- Carries two guide-roller pins under a rail car's frame, one on each side of the rail.
- Datum: the underside and centreline of the frame tube above, which is 100 mm wide and lies along the rail.
- Each pin hangs on a 20 mm stud with a 37 mm washer and a nut on top. New, the pins stand 78 mm either side of the centreline. They move inward by up to 3 mm as the treads wear.
- Rollers must go in from the side, the outer ones with the car already on its rails.
- A bar across each end, held by two M8 screws 60 mm apart, carries the screw that pushes the pin inward.
- Load: 1,350 N sideways per pin, 172 mm below the tube.
- 80 a year.

Side entry rules out round holes, so each end has an open slot, 20.5 mm wide for the 20 mm stud. Its round end is centred 75 mm from the middle, which gives the 3 mm for wear. Even then the washer stays clear of the tube's side.

The side load acts about 162 mm below the plate's middle, which makes 219 N m. Across the slot 69.5 mm of the 90 mm width remains. At 20 mm thick that gives 47 MPa, modest for S355. The thickness also leaves metal round the M8 threads, which are tapped 18 mm deep into the end faces, 60 mm apart.

The plate is 216 mm long, laser-cut and then tapped. It is welded under the tube and coated with the frame, with its threads masked.

The part in CadQuery (millimetres):

```python
"""Guide plate."""

import cadquery as cq

GUIDE_PLATE_L, GUIDE_PLATE_W, GUIDE_PLATE_T, GUIDE_SLOT_W, GUIDE_SLOT_END = 216, 90, 20, 20.5, 75
KEEPER_SCREW_Y = 30
KEEPER_THREAD = 16
THREAD = {4: 0.7, 5: 0.8, 6: 1, 8: 1.25, 10: 1.5, 12: 1.75, 16: 2, 20: 2.5}
SIDES = (-1, 1)


def tap_drill(d):
    return round(d - THREAD[d] + 0.01, 1) if d != 12 else 10.2


def blind_thread(d, depth):
    """What drill and tap take out below z = 0; the drill goes three pitches deeper."""
    core, deep = tap_drill(d) / 2, depth + 3 * THREAD[d]
    return (
        cq.Workplane("XZ")
        .polyline([(0, 0), (d / 2, 0), (d / 2, -depth), (core, -depth), (core, -deep), (0, -deep - 0.6 * core)])
        .close()
        .revolve(360, (0, 0), (0, 1))
    )


def make_guide_plate():
    """Holds a pair of guide pins in open slots; from the middle of its underside, 20 mm below the tube's, with x across the rail"""
    slots = (
        cq.Workplane("XY")
        .pushPoints([(s * GUIDE_PLATE_L / 2, 0) for s in SIDES])
        .slot2D(GUIDE_PLATE_L - 2 * GUIDE_SLOT_END + GUIDE_SLOT_W, GUIDE_SLOT_W)
        .extrude(GUIDE_PLATE_T)
    )
    plate = (
        cq.Workplane("XY")
        .box(GUIDE_PLATE_L, GUIDE_PLATE_W, GUIDE_PLATE_T, centered=(True, True, False))
        .cut(slots)
    )
    hole = blind_thread(8, KEEPER_THREAD + 2)
    for s in SIDES:
        for k in SIDES:
            plate = plate.cut(
                hole.rotate((0, 0, 0), (0, 1, 0), s * 90)
                .translate((s * GUIDE_PLATE_L / 2, k * KEEPER_SCREW_Y, GUIDE_PLATE_T / 2))
            )
    return plate


result = make_guide_plate()
```
